- Drives the tilting wing section of a drone from a servo.
- Datum: the shoulder of the servo's output, measured outward along its axis.
- Output: 15-tooth spline, 8 mm over the tips and 7 at the roots, just under 6 long, with an M4 thread in its end. The screw has a 7.6 mm head and a 12 x 1 washer.
- Mate: an aluminium sector, module 1, 20° pressure angle, 119 teeth on the full circle, from 0.5 to 8.5 mm. Centre distance 76.5 mm.
- A link swings past at 9.5 mm, 18 mm or more from the output's axis.
- Torque: 6 N m rated, 12 N m stalled. The wing swings 95° and reverses often, so play matters.
- No cover against fine dust.
- 80 a year, two in each drone.

The centre distance fixes the tooth count: 2 x 76.5 - 119 = 34 teeth, a ratio of 3.5. The wing's 95° then turns the pinion 333°, so it needs teeth all round.

At stall the teeth carry 12/0.017 = 706 N. Over the sector's 8 mm width that is about 706/(8 x 0.37) = 240 MPa at the root. C45 steel with hardened teeth stands this and resists dust. The blank is turned, the spline broached and the teeth hobbed, thinned by 0.06 mm for a little backlash.

The face is 9 mm wide, half a millimetre beyond the sector on each side, so small errors along the axis cost no contact. The spline bore is 6 mm long with 0.02 mm of play. Above it a dish 24 mm across and 3 mm deep takes washer and screw head, so that the screw sits close to the short output. A countersink leads the spline in.

The model, in CadQuery:

```python
"""Pinion. Fits the tilt servo's spline; the screw and washer that hold it lie in its dish."""

import math
import cadquery as cq

LEAD_IN = 0.4
MODULE = 1
PINION_TEETH = 34
BACKLASH = 0.06
HUB_T = 8
SPLINE = (8, 7)
SPLINE_TEETH = 15
SPLINE_L = 6
PINION_FACE = HUB_T + 1
PINION_DISH = 24
PINION_PLAY = 0.02


def polar(r, degrees):
    return r * math.cos(math.radians(degrees)), r * math.sin(math.radians(degrees))


def gear_outline(teeth):
    """Closed outline of involute teeth, tooth 0 on +x, with radial feet from the root to the base circle."""
    pitch_r = MODULE * teeth / 2
    base_r, tip_r, root_r = pitch_r * math.cos(math.radians(20)), pitch_r + MODULE, pitch_r - 1.25 * MODULE

    def half(r):
        involute = [math.tan(a) - a for a in (math.acos(min(base_r / r, 1)), math.radians(20))]
        return math.degrees((math.pi * MODULE / 2 - BACKLASH) / (2 * pitch_r) + involute[1] - involute[0])

    step = 360 / teeth
    flank = [base_r, (base_r + tip_r) / 2, tip_r]
    outline = cq.Workplane("XY")
    for k in range(teeth):
        rising, falling = ([polar(r, k * step + sign * half(r)) for r in flank] for sign in (-1, 1))
        feet = [polar(root_r, k * step + sign * half(base_r)) for sign in (-1, 1)]
        outline = outline.moveTo(*feet[0]) if k == 0 else outline.lineTo(*feet[0])
        outline = (
            outline.lineTo(*rising[0])
            .spline(rising[1:], parameters=[0, 1, 2], includeCurrent=True)
            .lineTo(*falling[2])
            .spline(falling[1::-1], parameters=[0, 1, 2], includeCurrent=True)
            .lineTo(*feet[1])
        )
    return outline.close()


PINION_MOUTH = SPLINE[0] / 2 + LEAD_IN  # countersunk with a drill's point


def spline_corners(play=0):
    return [polar((SPLINE[k % 2] + play) / 2, 180 * k / SPLINE_TEETH) for k in range(2 * SPLINE_TEETH)]


bore = cq.Workplane("XY").polyline(spline_corners(PINION_PLAY)).close().extrude(PINION_FACE)
dish = (
    cq.Workplane("XY", origin=(0, 0, SPLINE_L))
    .circle(PINION_DISH / 2)
    .extrude(PINION_FACE - SPLINE_L)
)
mouth = cq.Workplane(obj=cq.Solid.makeCone(PINION_MOUTH, 0, 0.6 * PINION_MOUTH))

pinion = gear_outline(PINION_TEETH).extrude(PINION_FACE).cut(bore).cut(dish).cut(mouth)

result = pinion
```
